To empty a generator set's radiator, a drain cock must be screwed into the flat side of its lower water tank, which is brass sheet only 3 mm thick. Design the threaded seat between them: the wall has a 20.2 mm hole for it, and the cock has an M12 thread 11 mm long and a hexagon of 19 mm across flats that tightens against the seat's face. It holds hot water with glycol at up to 0.085 MPa and takes the spanner's torque, and we need 300 a year.

The tank's wall would give an M12 thread only 3 / 1.75 = 1.7 turns, so the thread needs a boss. I turn it from free-cutting brass bar, tap it and part it off. Brass can be silver brazed to the brass wall.

A 20 mm spigot, 3 mm long, centres the boss in the wall's hole. It leaves 0.1 mm all round for the braze to creep into, and ends flush with the wall's inner face. Behind it a shoulder, 28 mm across, rests on the wall and adds a ring of joint 4 mm wide, which helps against the spanner's torque.

The body stands 12 mm out, so the cock's 11 mm thread engages fully. The thread runs right through, which lets the water out. The 28 mm face also supports the whole hexagon, which measures 22 mm over its corners.

CAD program (build123d, mm):

```python
"""Drain boss."""

from build123d import *

DRAIN_BOSS_D = 28
DRAIN_BOSS_L = 12
DRAIN_SPIGOT = (20, 3)
DRAIN_THREAD = 12
ADD = Mode.ADD
ALONG = {"X": (1, 0, 0), "Y": (0, 1, 0), "Z": (0, 0, 1)}


def outline(points, radius=0):
    """A polygon. A third number in a point rounds that corner; radius rounds them all."""
    with BuildSketch(mode=Mode.PRIVATE) as sketch:
        Polygon(*[p[:2] for p in points], align=None)
        for u, v, r in (p for p in points if len(p) > 2):
            fillet(sketch.vertices().sort_by_distance((u, v, 0))[0], r)
        if radius:
            fillet(sketch.vertices(), radius)
    return sketch.sketch


def turned(profile, axis="Z", at=(0, 0, 0), radius=0, mode=ADD):
    """Revolves a profile of (radius, length along the axis)."""
    way, out = Vector(ALONG[axis]), Vector(ALONG["Y" if axis == "X" else "X"])
    revolve(Plane(origin=at, x_dir=out, z_dir=out.cross(way)) * outline(profile, radius), Axis(at, way), mode=mode)


def ring(outside, inside=None):
    """Revolves the wall between two profiles, both rising along z; without the second it is solid."""
    turned([*outside, *(inside or [(0, outside[0][1]), (0, outside[-1][1])])[::-1]])


DRAIN_BOSS_OUTSIDE = [(DRAIN_SPIGOT[0] / 2, -DRAIN_SPIGOT[1]), (DRAIN_SPIGOT[0] / 2, 0), (DRAIN_BOSS_D / 2, 0), (DRAIN_BOSS_D / 2, DRAIN_BOSS_L)]

with BuildPart() as socket:
    ring(DRAIN_BOSS_OUTSIDE, [(DRAIN_THREAD / 2, z) for z in (-DRAIN_SPIGOT[1], DRAIN_BOSS_L)])  # M12

result = socket.part
```
